If the controller fails, a robot's upper arm must meet a hard stop just past its working range. The stop is a pin fixed in the fork, whose end runs in a curved track in the arm's side.

Distances go inward from the fork's inner face. The arm's side is at 1 mm and the track's floor at 17.5 mm. The track is 16 mm wide, with round ends, and lies 44.5 mm from the joint's axis. The fork is of cast aluminium and has a 16 mm reamed hole, 15 mm long, open to the outside.

A bought urethane sleeve, 15 mm outside, 9.7 mm bore and 11 mm long, should touch first and steel about one degree later. The sleeve wears, so the pin has to come out from the outside, with the arm in place. The drive can push with 204 N m. Yearly need: 1,500.

The drive's torque becomes 204/0.0445 = 4.6 kN on the pin. It is turned from C45 in steps, each with its own task.

- Nose, 10 mm across and 11 mm long: it grips the sleeve's 9.7 mm bore.
- Collar, 13.5 mm: its surface lies 0.75 mm inside the sleeve's, and 0.75/44.5 is one degree. Steel therefore lands that much later.
- Shank, 16.04 mm: pressed into the 16 mm hole over its full 15 mm.
- Head, 19 mm: it sets the depth, which leaves 0.5 mm between the nose and the track's floor.

The nose's root is the weakest place. Even if the sleeve took the whole 4.6 kN at its middle, 5.5 mm out, the bending there would be 25.3 N m over 98 mm³, or 258 MPa. C45 bar of this thickness yields at about 305.

A thread in the head takes a puller, to draw the pin from the outside for a new sleeve. The 0.04 mm press puts up to 80 MPa on the shank's 754 mm², and with a friction of 0.15 the pin then needs 9 kN to move. An M4 screw of class 8.8 yields at 5.6 kN, so the thread is M8, 10 mm deep, whose screw bears 23 kN.

CAD program (build123d, mm):

```python
"""J2 stop pin."""

import math
from typing import NamedTuple
from build123d import *

FIT = 0.04  # interference of the shank in the fork's hole, added to the shank
PITCH = {2.5: 0.45, 3: 0.5, 4: 0.7, 5: 0.8, 6: 1, 8: 1.25}
CHEEK_IN = 55
CHEEK_FLOOR = 61


class Stop(NamedTuple):
    """A stepped pin in the fork, whose end runs in a track of the link: first its urethane buffer meets the track's end, then its steel collar."""
    d: float
    collar: float
    buffer: float
    nose: float
    buffer_length: float
    radius: float
    angle: float
    tip_x: float
    head_x: float


class Pivot(NamedTuple):
    """Hollow trunnion with its ball bearing and the stop beside it; x counts from the middle of the arm."""
    journal: float
    outside: float
    pilot: float
    bore: float
    flange: float
    pcd: float
    screw: float
    seat_x: float
    bearing_x: float
    fork_x: float
    stop: Stop


J2_PIVOT = Pivot(50, 65, 66, 42, 86, 77, 4, CHEEK_FLOOR, 46.5, CHEEK_IN, Stop(16, 13.5, 15, 10, 11, 44.5, 90, 38, 70))
STOP_HEAD = 2


class Side(NamedTuple):
    """A face to work from: u and v lie in it, up points away from the metal."""
    origin: Vector
    u: Vector
    v: Vector
    up: Vector

    def at(self, u=0, v=0, w=0):
        return self.origin + self.u * u + self.v * v + self.up * w

    def raised(self, w):
        return self._replace(origin=self.at(w=w))

    def place(self, u=0, v=0, w=0):
        return Plane(self.at(u, v, w), x_dir=self.u, z_dir=self.up).location


def at_y(y=0, way=1):
    return Side(Vector(0, y, 0), Vector(1, 0, 0), Vector(0, 0, 1), Vector(0, way, 0))


def at_z(z=0, way=1):
    return Side(Vector(0, 0, z), Vector(1, 0, 0), Vector(0, 1, 0), Vector(0, 0, way))


def outline(side, corners, w=0):
    """A closed wire through corners (u, v) or (u, v, radius)."""
    points, bends = [side.at(*c[:2], w) for c in corners], []
    for k, (here, corner) in enumerate(zip(points, corners)):
        r = corner[2] if len(corner) > 2 else 0
        back, on = (points[k - 1] - here).normalized(), (points[(k + 1) % len(points)] - here).normalized()
        half = math.radians(back.get_angle(on)) / 2
        bends.append((here + back * (r / math.tan(half)), here + (back + on).normalized() * (r / math.sin(half) - r), here + on * (r / math.tan(half))) if r else (here,))
    edges = []
    for bend, following in zip(bends, bends[1:] + bends[:1]):
        if len(bend) > 1:
            edges.append(Edge.make_three_point_arc(*bend))
        if (following[0] - bend[-1]).length > 1e-6:
            edges.append(Edge.make_line(bend[-1], following[0]))
    return Wire(edges)


def rod(side, d, w0, w1, centre=(0, 0)):
    return Solid.make_cylinder(d / 2, abs(w1 - w0), Plane(side.at(*centre, min(w0, w1)), x_dir=side.u + side.v * 0.1, z_dir=side.up))


def stepped(steps, way=1, edge=0.3):
    """Half section (r, z) of steps (diameter, from, to), with each outer edge broken; way is -1 in a bore."""
    points = []
    for k, (d, z0, z1) in enumerate(steps):
        r = d / 2
        before, after = (way * (d - steps[j][0]) > 0 if 0 <= j < len(steps) else True for j in (k - 1, k + 1))
        points += [(r - way * edge, z0), (r, z0 + edge)] if before else [(r, z0)]
        points += [(r, z1 - edge), (r - way * edge, z1)] if after else [(r, z1)]
    return points


def turned(outer, inner=()):
    """The section of a turned piece, to revolve about z."""
    return Face(outline(at_y(), [*outer, *(inner[::-1] or [(0, outer[-1][1]), (0, outer[0][1])])]))


class Holes(NamedTuple):
    """Holes from side: drill, flat (a counterbore), ream or tap. above: metal that stands over the side."""
    name: str
    side: Side
    points: list
    d: float
    depth: float
    kind: str = "tap"
    above: float = 0

    def solids(self):
        tap_drill = [rod(self.side, self.d - PITCH[self.d], -self.depth - 2 * PITCH[self.d], -1, p) for p in self.points] if self.kind == "tap" else []
        return [rod(self.side, self.d, -self.depth, self.above, p) for p in self.points] + tap_drill


def removed(cuts):
    return [solid for cut in cuts for solid in cut.solids()]


class Turning(NamedTuple):
    """Outside and bore as half sections about z, what is drilled or milled afterwards, and the grooves."""
    outer: list
    inner: list
    cuts: list = []
    grooves: list = []


def stop_pin(pivot):
    """z = 0 is its tip. It is driven in from outside, and drawn by the thread in its head to renew the buffer."""
    stop = pivot.stop
    shank, head = pivot.fork_x - stop.tip_x, stop.head_x - stop.tip_x
    steps = [(stop.nose, 0, stop.buffer_length), (stop.collar, stop.buffer_length, shank), (stop.d + FIT, shank, head), (stop.d + 3, head, head + STOP_HEAD)]
    return Turning(stepped(steps), [], [Holes("drawing thread", at_z(head + STOP_HEAD), [(0, 0)], 8, 10)])


pivot = J2_PIVOT
turning = stop_pin(pivot)

with BuildPart() as part:
    revolve(turned(turning.outer, turning.inner), Axis.Z)
    if turning.cuts:
        add(removed(turning.cuts + turning.grooves), mode=Mode.SUBTRACT)

result = part.part
```
